A waffle maker's hot upper plate needs an outer cover that looks good on a worktop and wipes clean. Heights are from the back of the plate's rim, a ring of radius 100.4 to 102.5 mm on which the cover rests; y points back.

- Controls inside reach 25.5 mm high at 85 mm radius.
- Through the top pass a 6 mm spindle at (0, 78), M4 screws at (±14, 78), an M4 earth screw at (38, 70) and a 9.8 mm lamp-holder cup at (0, 42.5).
- Through the wall pass a grommet for a 10 mm hole at the back, 14.5 high; two M4 screws at x = ±28, 16.5 high; and two 2.9 mm handle screws 16° either side of the front, 14.5 high.
- The plate's posts and the handle's inner brackets back the cover at its screws.
- A 50 N push on the handle passes through it.
- It runs hot and meets steam and batter. Make 100,000 a year at low cost.

Posts and brackets back every loaded screw, so the cover can be thin. I draw it from 0.5 mm stainless 430, which stands heat and wiping without paint and costs less than 304, and brush it.

It is 33 mm deep, which clears the controls and suits a single draw. The wall is 100 mm in radius at the foot and leans in by 1.5°. The shoulder's 5.5 mm outer radius is eleven thicknesses, easy on the sheet. A flat top this wide would drum and show every dent, so it is crowned to a 750 mm radius.

The foot flares out to 101.6 mm, which puts the edge on the plate's rim. The ten holes are pierced after the draw, so they stay round and in place. The M4 holes are 4.8 mm in the top and 5 mm in the wall, to take up the spread between shell and casting; the spindle gets 10 mm and the cup 11 mm.

The part in CadQuery (millimetres):

```python
"""Lid shell. The back of the plate's rim, the brief's zero height, is at z = 63.5."""

from math import radians, sqrt, tan
import cadquery as cq

MEET_Z = 57
UPPER_RIM = 6.5
LID_R, LID_TOP, CROWN_R, SHOULDER_R, LID_DRAFT, FLARE_R, LIP_R = 100, 96.7, 750, 5.5, 1.5, 1.5, 101.6
LIP_Z = MEET_Z + UPPER_RIM
SHEET = 0.5
WIRE_Z = 78
WIRE_HOLE = 10
SHELL_EARTH = (38, 70)
GRIP_ANGLE = 16
GRIP_Z = 78
DIAL_Y = 78
HOUSING_TOP = 104.5
WELL_SCREW_X = 14
REAR_X = 28
REAR_Z = 80
HOLDER_SCREW = (0, 42.5)
TAPPING_CLEAR = 3.4
SIDES = (1, -1)


def slope(angle):
    return tan(radians(angle))


def crown_z(r, inset=0.0):
    return LID_TOP - CROWN_R + sqrt((CROWN_R - inset) ** 2 - r * r)


WELL_SCREWS = [(s * WELL_SCREW_X, DIAL_Y) for s in SIDES]
WALL_R = LID_R - SHEET  # the shell's inner face at its lip
REAR_POST_Y = sqrt((WALL_R - (REAR_Z - LIP_Z) * slope(LID_DRAFT)) ** 2 - REAR_X ** 2)


def lid_form(inset, reach):
    """All that lies inside the shell's outer face (inset 0) or inner face (inset SHEET), with the lip drawn out to reach."""
    lip, foot = LIP_Z + SHEET - inset, LID_R - inset
    edge = foot - (crown_z(foot, inset) - lip) * slope(LID_DRAFT)
    corner = cq.Vector(edge, crown_z(edge, inset))
    down = (cq.Vector(foot, lip) - corner).normalized()  # along the wall
    inward = cq.Vector(down.y, -down.x)  # square to the wall

    # shoulder: an arc tangent to the crown and the wall
    crown_r, shoulder_r = CROWN_R - inset, SHOULDER_R - inset
    crown_centre = cq.Vector(0, LID_TOP - CROWN_R)
    start = corner + inward * shoulder_r
    offset = start - crown_centre
    along = offset.dot(down)
    travel = -along - sqrt(along ** 2 - offset.dot(offset) + (crown_r - shoulder_r) ** 2)
    shoulder = start + down * travel
    outward = (shoulder - crown_centre).normalized()
    shoulder_top = shoulder + outward * shoulder_r
    shoulder_mid = shoulder + (outward - inward).normalized() * shoulder_r
    shoulder_end = shoulder - inward * shoulder_r

    # flare: an arc tangent to the wall and the lip
    flare_r = FLARE_R + inset
    flare = cq.Vector(foot + flare_r * (1 - down.x) / -down.y, lip + flare_r)
    flare_top = flare + inward * flare_r
    flare_mid = flare + (inward + cq.Vector(0, -1)).normalized() * flare_r

    crown_mid = shoulder_top.x / 2
    return (
        cq.Workplane("XZ")
        .moveTo(0, crown_z(0, inset))
        .threePointArc((crown_mid, crown_z(crown_mid, inset)), (shoulder_top.x, shoulder_top.y))
        .threePointArc((shoulder_mid.x, shoulder_mid.y), (shoulder_end.x, shoulder_end.y))
        .lineTo(flare_top.x, flare_top.y)
        .threePointArc((flare_mid.x, flare_mid.y), (flare.x, lip))
        .lineTo(reach, lip)
        .lineTo(reach, 20)
        .lineTo(0, 20)
        .close()
        .revolve(360, (0, 0, 0), (0, 1, 0))
    )


TOP_HOLES = [((0, DIAL_Y), 10), (HOLDER_SCREW, 11), *[(p, 4.8) for p in (*WELL_SCREWS, SHELL_EARTH)]]

shell = lid_form(0, LIP_R).cut(lid_form(SHEET, 110))

for at, d in TOP_HOLES:
    shell = shell.cut(
        cq.Workplane("XY", origin=(*at, WIRE_Z)).circle(d / 2).extrude(HOUSING_TOP - WIRE_Z)
    )

wire_hole = cq.Workplane("XZ", origin=(0, LID_R, WIRE_Z)).circle(WIRE_HOLE / 2).extrude(5, both=True)
rear_holes = (
    cq.Workplane("XZ", origin=(0, REAR_POST_Y, 0))
    .pushPoints([(s * REAR_X, REAR_Z) for s in SIDES])
    .circle(5 / 2)
    .extrude(5, both=True)
)
grip_hole = (
    cq.Workplane("XY", origin=(0, (GRIP_Z - LIP_Z) * slope(LID_DRAFT) - WALL_R, GRIP_Z))
    .transformed(rotate=(90 - LID_DRAFT, 0, 0))
    .circle(TAPPING_CLEAR / 2)
    .extrude(5, both=True)
)

shell = shell.cut(wire_hole).cut(rear_holes)
for s in SIDES:
    shell = shell.cut(grip_hole.rotate((0, 0, 0), (0, 0, 1), s * GRIP_ANGLE))

result = shell
```
